- Props the overhanging edge of a drone's body from the keel wall below it.
- Datum: the corner where the vertical keel wall meets the body's flat underside.
- The underside runs 68 mm out from the wall. The bracket must stay behind its outer edge.
- The wall takes two 4 mm blind rivets on one vertical line, 25 and 110 mm below the datum. It is free for 157 mm down.
- Load: six props share about 2.5 kg of panel and cable on each side. At a 4.6 g touchdown that is about 20 N each, taken at the outer end.
- Outdoors, painted, in reach of hands.
- 1,200 a year; every gram counts twelve times.

With 20 N at 60 mm, the bracket has to resist only 1.2 N m. Over rivets 85 mm apart that is about 14 N, so stiffness in handling matters more than strength. I fold a channel from 0.5 mm 5052-H32: a back 58 mm wide and 150 mm high, with two flanges that stand out under the body.

The flanges are 60 mm deep at the top, 8 mm short of the body's edge. They taper to 7 mm at the foot, because the bending moment fades downwards. Two flanges also keep the thin sheet from tipping sideways, which a single gusset would do.

The blank is laser-cut and needs two bends, so no dedicated tool. The rivet holes are 4.2 mm, which leaves room for powder coat. The cut edges are broken by 0.2 mm.

CAD program (CadQuery, mm):

```python
"""Keel bracket."""

import cadquery as cq

FOIL = 0.5
EDGE_BREAK = 0.2
BEAM_BOTTOM = -80
COATED_RIVET_HOLE = 4.2
BRACKET_W = 58
BRACKET_OUT = 60
BRACKET_H = 150
BRACKET_RIVETS_Z = (-105, -190)


def edges_broken(sheet, edge):
    """A sheet piece with a chamfer on both corners of its cut edges. With edge = 0 it is as the laser leaves it."""
    if not edge:
        return sheet
    # all edges but the short ones across the sheet and the long ones along the bends
    return sheet.edges().filter(
        lambda e: e.Length() > 1.1 * FOIL and abs(e.Length() - BRACKET_H) > 0.01
    ).chamfer(edge)


def make_keel_bracket(edge=EDGE_BREAK):
    """A channel whose two pointed flanges prop the beam's overhang. Its back lies on the XY plane, its top at y = 0."""
    inside = (
        cq.Workplane("XY", origin=(0, -BRACKET_H, FOIL))
        .box(BRACKET_W - 2 * FOIL, BRACKET_H, BRACKET_OUT, centered=(True, False, False))
        .edges("|Y and <Z")
        .fillet(FOIL)
    )
    bracket = (
        cq.Workplane("YZ")
        .polyline([(0, 0), (0, BRACKET_OUT), (-6, BRACKET_OUT), (-BRACKET_H, 7), (-BRACKET_H, 0)])
        .close()
        .extrude(BRACKET_W / 2, both=True)
        .edges("|Y and <Z")
        .fillet(2 * FOIL)
        .cut(inside)
    )
    rivet_holes = (
        cq.Workplane("XY")
        .pushPoints([(0, z - BEAM_BOTTOM) for z in BRACKET_RIVETS_Z])
        .circle(COATED_RIVET_HOLE / 2)
        .extrude(FOIL)
    )
    return edges_broken(bracket, edge).cut(rivet_holes)


result = make_keel_bracket()
```
